Each elevator of a drone consists of two equal lengths with a metal horn between them. One shape should serve all four places.

Measure along the hinge from the horn's face, and aft from the hinge axis.

- Room along the hinge: 526 mm; heat may lengthen the elevator by 4 mm at an end
- Profile continues the stabiliser: flat faces closing at 6° each, trailing edge 90 mm aft
- Hinge rod 4 mm; fixed lugs at 130 and 391 mm, with eyes of 5.5 mm radius
- At one hinge two lugs together are 13.4 mm wide and locate the elevator; elsewhere one 4 mm lug must leave room for growth
- A 6 mm dowel from the horn, 36 mm aft, enters 28.5 mm
- Torque from the horn: 4 N m at peak; travel ±25°
- Sun to 70 °C, rain
- 160 a year, light at the trailing edge

I make it 521 mm long, which leaves 5 mm for growth. It is nylon printed in powder, because it is a closed hollow with ribs inside, and four places at 40 aircraft a year do not justify a mould.

The wall is 1.1 mm. The last 22 mm are solid, since the hollow would otherwise pinch to nothing; the edge itself is 1.2 mm thick. The nose has a radius of 10 mm about the hinge, so the gap stays even as it turns.

Both notches are 14.4 mm wide. Round the double lug that leaves 0.5 mm a side, which locates the elevator; round a single lug it leaves 5.2 mm for growth. Solid ribs beside the notches carry the rod.

The torque reaches the dowel as 4 / 0.036 = 111 N. On the 4 mm end wall that is 4.6 MPa. A 10 mm hole through all the ribs lets the powder out. The holes in the free end also let rain in. Without drains about 45 g would stand in each length, below the 10 mm holes, so each of the three hollows has one at mid-length, through the lower face right under the hinge axis: the lowest line while the elevator stands level. It is 8 mm wide, since surface tension can hold 5 mm of water over a 4 mm hole, which is all that stands here; over 8 mm only a few grams stay. The notches and drains lie symmetrically, so either end can face the horn, but the drains must look down.

The part in CadQuery (millimetres):

```python
"""Elevator segment."""

import math
import cadquery as cq

BOND = 0.1  # bond line between a shell and what is glued into it
SLIP = 0.2  # play on each side of the rod's set collar, which sits between the two lugs
SKIN = 0.5
EDGE = SKIN + BOND
WEDGE = 6
FLAP_CHORD = 90
FLAP_WALL = 1.1
NOSE_R = (EDGE + FLAP_CHORD * math.tan(math.radians(WEDGE))) * math.cos(math.radians(WEDGE))
HINGE_THICK = 4
HINGE_ROD = 4
DOWEL_Y = 36
DOWEL = (6, 60)
SET_COLLAR = (8, 5)
END_PLAY = 0.5
LUG_PAIR = (SET_COLLAR[1] + HINGE_THICK) / 2 + SLIP  # one hinge of each surface locates it; at the others the sintered segments may stray by 5
NOTCH = 2 * (LUG_PAIR + END_PLAY) + HINGE_THICK
ELEVATOR_HALF = 521
DRAIN_D = 8  # surface tension would hold the water over a 4 mm hole


def sin(degrees):
    return math.sin(math.radians(degrees))


def cos(degrees):
    return math.cos(math.radians(degrees))


def knuckles(length):
    """Where the hinges lie along a control surface segment."""
    return (length / 4, 3 * length / 4) if length > 300 else (length / 2,)


def flap_outline(wall=0, z=0):
    r, long = NOSE_R - wall, FLAP_CHORD - (22 if wall else 0)
    tail = (r - long * sin(WEDGE)) / cos(WEDGE)
    a, b = (r * sin(WEDGE), r * cos(WEDGE)), (r * sin(WEDGE), -r * cos(WEDGE))
    return (
        cq.Workplane("XY", origin=(0, 0, z))
        .moveTo(*a)
        .threePointArc((-r, 0), b)
        .lineTo(long, -tail)
        .lineTo(long, tail)
        .close()
    )


length = ELEVATOR_HALF

walls = [(0, 4), *((s - NOTCH / 2 - 1.8, s + NOTCH / 2 + 1.8) for s in knuckles(length)), (length - 4, length)]
hollows = [(start, end) for (_, start), (end, _) in zip(walls, walls[1:])]

segment = flap_outline().extrude(length)
for start, end in hollows:
    segment = segment.cut(flap_outline(FLAP_WALL, start).extrude(end - start))

for s in knuckles(length):
    segment = segment.cut(cq.Workplane("XY", origin=(-8, 0, s)).box(30, 30, NOTCH))

for y, d in ((0, HINGE_ROD + 0.5), (18, 10), (DOWEL_Y, DOWEL[0] + 0.3)):  # hinge rod, powder way, dowel
    segment = segment.cut(cq.Workplane("XY").center(y, 0).circle(d / 2).extrude(length))

# a drain under each hollow; -y is down
drains = (
    cq.Workplane("XZ", origin=(0, -NOSE_R, 0))
    .pushPoints([(0, (start + end) / 2) for start, end in hollows])
    .circle(DRAIN_D / 2)
    .extrude(4, both=True)
)
result = segment.cut(drains)
```
